An equipment tray of about 5 kg slides into a tubular hull through two narrow throats of 68 mm radius, whose ramps rise at up to 18.5°. This disc guides it and ties it together; two a tray, ten a year. Centred on the hull's axis, four M5 rods run at 60 mm radius, 30° above and below the horizontal on each side. They press metal sleeves, 8 mm across and 5 mm long, that have to be bonded into the disc. A deck 96 mm wide and 3 mm thick passes through, its middle 9.5 mm above the axis, and must be held at its edges. Many cables need to pass above and below it. During fitting, one disc may carry the whole tray. The air inside is dry.

Sliding over aluminium with 49 N on its rim calls for a plastic that runs dry without scoring the bore. PA12 does, and printing makes the slotted window at no extra cost.

The radius is 67.7 mm, 0.3 mm less than the throats. Each edge of the rim falls 0.7 mm over 2 mm, an angle of 19°. That is steeper than the ramps, so the disc climbs them without catching a corner.

It is 5 mm thick, the same as the sleeves. The rods' load passes through the sleeves alone, and the nylon can't creep under it. Their holes are 8.3 mm, with room for adhesive.

The window is 84 mm wide and 108 mm high for the cables. Two slots in its sides, 96.6 mm from end to end and 3.4 mm high, hold the deck's edges.

The part in build123d (millimetres):

```python
"""Tray disc; z lies along the hull's axis, y points up. The deck slides in the two slots of its window."""

from math import cos, radians, sin
from build123d import *

ON_BASE = (Align.CENTER, Align.CENTER, Align.MIN)
THROAT_R = 68
DISC_T = 5
DISC_R = THROAT_R - 0.3
DISC_LEAD = (0.7, 2)
WINDOW_R = 54
WINDOW_W = 84
ROD_R = 60
ROD_ANGLES = (30, 150, 210, 330)
SPACER_D = 8
DECK_TOP = 11
DECK_T = 3
DECK_W = 96


def polar(r, angle):
    return r * cos(radians(angle)), r * sin(radians(angle))


def post(d, z, where=((0, 0),), mode=Mode.ADD):
    """Upright cylinders between two heights."""
    with Locations(*[(x, y, min(z)) for x, y in where]):
        Cylinder(d / 2, abs(z[1] - z[0]), align=ON_BASE, mode=mode)


def section(points):
    """A half section of (radius, height) points, to revolve about z."""
    with BuildSketch(Plane.XZ) as half:
        Polygon(*points, align=None)
    return half.sketch


ROD_HOLES = [polar(ROD_R, a) for a in ROD_ANGLES]


def disc_blank():
    """Its crowned rim rides up the hull's ramps; metal sleeves, bonded in its holes, take the rods' preload."""
    lead_r, lead_l = DISC_LEAD
    revolve(section([(0, 0), (DISC_R - lead_r, 0), (DISC_R, lead_l), (DISC_R, DISC_T - lead_l), (DISC_R - lead_r, DISC_T), (0, DISC_T)]), Axis.Z)
    post(SPACER_D + 0.3, (0, DISC_T), ROD_HOLES, Mode.SUBTRACT)


with BuildSketch() as window:
    Circle(WINDOW_R)
    Rectangle(WINDOW_W, 2 * WINDOW_R + 2, mode=Mode.INTERSECT)
    fillet(window.vertices(), 5)
    with Locations((0, DECK_TOP - DECK_T / 2)):
        Rectangle(DECK_W + 0.6, DECK_T + 0.4)
with BuildPart() as part:
    disc_blank()
    extrude(window.sketch, DISC_T, mode=Mode.SUBTRACT)

result = part.part
```
